Last gear in a toy's drive: it turns the wheel's axle. Quantity is 100,000 a year.

The axle has a head of 6.4 mm diameter. Next to it is a straight-knurled land, 5.18 mm across and 2.6 mm long. A bronze bush, in which the axle turns, begins 2.8 mm from the head's face. The mating nylon pinion has 10 teeth, module 0.5, 20° pressure angle and shift +0.35. It is 8 mm from the axle, and its teeth run from 1.6 mm behind the head's face to 2.8 mm in front of it. The reduction is 2.2.

At motor stall the axle gets 38 mN·m. A dog tugging at the wheel can pull the axle outward with about 70 N, and your gear is what stops it against the bush.

This gear has two jobs, torque and holding the axle in. The first speaks against plastic: only the press fit carries the torque, and a plastic bore creeps and loosens on the knurl. Sintered steel grips the knurl for good. Its 5.08 mm bore is 0.1 mm smaller than the land, with 2.2 mm of metal from there to the tooth roots.

Ten teeth times 2.2 makes 22. A shift of −0.35 balances the pinion's, so the centre distance stays at 8 mm. At stall the teeth carry 38 / 5.5 = 7 N.

The width is 2.6 mm, the same as the knurled land. It leaves 0.2 mm to the bush as running play. When a dog pulls, the head pushes the gear flat against the bush, so the 70 N doesn't depend on the press fit.

The shape is a flat disc on one level with no hub, so it is pressed from powder in a simple die. The teeth come out finished, and tumbling takes off the burrs.

The part in FreeCAD (millimetres):

```python
"""Output gear."""

import math
import FreeCAD as App
import Part
from FreeCAD import Vector

COARSE = (0.5, 10, 22, 0.35)
PRESSURE_ANGLE = 20
BACKLASH = 0.06
OUTPUT_W = 2.6
OUTPUT_BORE = 5.08


def gear_outline(module, teeth, shift):
    """Involute teeth, the first on +X."""
    pitch, press = module * teeth / 2, math.radians(PRESSURE_ANGLE)
    base, root, tip = pitch * math.cos(press), pitch - module * (1.25 - shift), pitch + module * (1 + shift)
    half = (module * (math.pi / 2 + 2 * shift * math.tan(press)) - BACKLASH / 2) / (2 * pitch) + math.tan(press) - press
    start = max(base, root)
    radii = [start + (tip - start) * k for k in (0, 0.15, 0.4, 0.7, 1)]
    flank = [(r, half - math.tan(math.acos(base / r)) + math.acos(base / r)) for r in radii]

    def at(radius, angle):
        return Vector(radius * math.cos(angle), radius * math.sin(angle), 0)

    def spline(points):
        curve = Part.BSplineCurve()
        curve.interpolate(points)
        return curve.toShape()

    edges = []
    for k in range(teeth):
        mid, step = 2 * math.pi * k / teeth, 2 * math.pi / teeth
        rising, falling = [at(r, mid - a) for r, a in flank], [at(r, mid + a) for r, a in flank]
        edges += [
            spline(rising),
            Part.Arc(rising[-1], at(tip, mid), falling[-1]).toShape(),
            spline(falling),
            Part.Arc(falling[0], at(root - 0.01, mid + step / 2), at(start, mid + step - flank[0][1])).toShape(),
        ]
    return Part.Face(Part.Wire(edges))


def wheel_outline(stage):
    return gear_outline(stage[0], stage[2], -stage[3])


gear = wheel_outline(COARSE).extrude(Vector(0, 0, OUTPUT_W))
gear = gear.cut(Part.makeCylinder(OUTPUT_BORE / 2, OUTPUT_W))

result = gear
Part.show(result)
```
